Between the body and each end cover of an air-driven rotary table, one seal must keep two cylinders and two air passages tight at 0.6 MPa, from 5 to 50 °C. With y from the centreline and z from the base, the 25 mm cylinders are at y ±19, z 22 and the 3 mm passages at y ±32.5, z 37.5. The seal lies in a recess 1.9 mm deep and 75.8 x 36.5 mm overall, which follows the bores and passages and keeps clear of M5 screws at y ±14, z 40.5 and y ±31, z 6. Neighbouring bores and passages may hold different pressures. The fitter lays it in by hand; 6,000 are used a year.

One moulded piece replaces four loose rings, so no single ring can be left out or slip at assembly. Nitrile suits air and grease over this temperature range, and compression moulding needs only a simple flat tool.

Beads 2.2 mm wide and 2.5 mm high run round each bore and along the outline, with a lobe round each passage. In the 1.9 mm recess they are squeezed by 24%. The outline is 0.4 mm smaller than the recess all round, which gives the rubber room to spread.

A web 1.2 mm thick fills the cells between the beads. It holds the shape together for handling and stays unsqueezed, so the screws load only the beads. The bore openings are 26 mm, 1 mm larger than the cylinders, and the passage holes are 4 mm. Edges are rounded to 0.5 mm. The piece is the same on both faces, so neither can be the wrong way up.

CAD program (CadQuery, mm):

```python
"""Cover gasket. Beads run along the outline and round each bore; a thin web fills the cells between them. x runs across from the centreline and y up from the base (the brief's y and z); z runs through the thickness, from its middle."""

from math import atan2, degrees, hypot
import cadquery as cq

BORE_Y = 19
BORE_Z = 22
AIR_Y = 32.5
AIR_Z = 37.5
BORES = [(side * BORE_Y, BORE_Z) for side in (-1, 1)]
PASSAGES = [(side * AIR_Y, AIR_Z) for side in (-1, 1)]
GASKET_T = 2.5
GASKET_BEAD = 2.2
GASKET_WEB = 1.2
GASKET_EDGE = 0.5
GASKET_BORE, GASKET_HOLE, GASKET_LOBE, GASKET_WAIST, GASKET_FILLET = 26, 4, 10, 26, 3


def discs(points, radius, thickness):
    """A disc at each point, centred on the mid-plane."""
    return cq.Workplane(origin=(0, 0, -thickness / 2)).pushPoints(points).circle(radius).extrude(thickness)


def corners(body, reach):
    """The upright edges within reach of a bore's centre, above and below it."""
    return body.edges("|Z").filter(
        lambda e: hypot(abs(e.Center().x) - BORE_Y, e.Center().y - BORE_Z) < reach
        and abs(e.Center().y - BORE_Z) > 1
    )


def gasket_outline(thickness, grow=0):
    """A band round both bores, with a lobe round each air passage."""
    band = GASKET_BORE / 2 + GASKET_BEAD + grow
    outline = discs(BORES, band, thickness).union(
        cq.Workplane(origin=(0, BORE_Z, 0)).box(2 * BORE_Y, GASKET_WAIST + 2 * grow, thickness)
    )
    for bore, passage in zip(BORES, PASSAGES):
        dx, dy = passage[0] - bore[0], passage[1] - bore[1]
        width = GASKET_LOBE + 2 * grow
        lobe = (
            cq.Workplane(origin=(0, 0, -thickness / 2))
            .center(bore[0] + dx / 2, bore[1] + dy / 2)
            .slot2D(hypot(dx, dy) + width, width, degrees(atan2(dy, dx)))
            .extrude(thickness)
        )
        outline = outline.union(lobe)
    return corners(outline, band + 1).fillet(GASKET_FILLET - grow)


def cells(thickness):
    """The areas enclosed by the beads."""
    bead = GASKET_BORE / 2 + GASKET_BEAD
    body = gasket_outline(thickness, -GASKET_BEAD).cut(discs(BORES, bead, thickness))
    return corners(body, bead + 0.1).fillet(GASKET_EDGE)


gasket = (
    gasket_outline(GASKET_T)
    .cut(cells(GASKET_T))
    .cut(discs(BORES, GASKET_BORE / 2, GASKET_T))
    .faces("|Z")
    .edges()
    .fillet(GASKET_EDGE)
)
gasket = gasket.union(cells(GASKET_WEB)).cut(discs(PASSAGES, GASKET_HOLE / 2, GASKET_T))

result = gasket
```
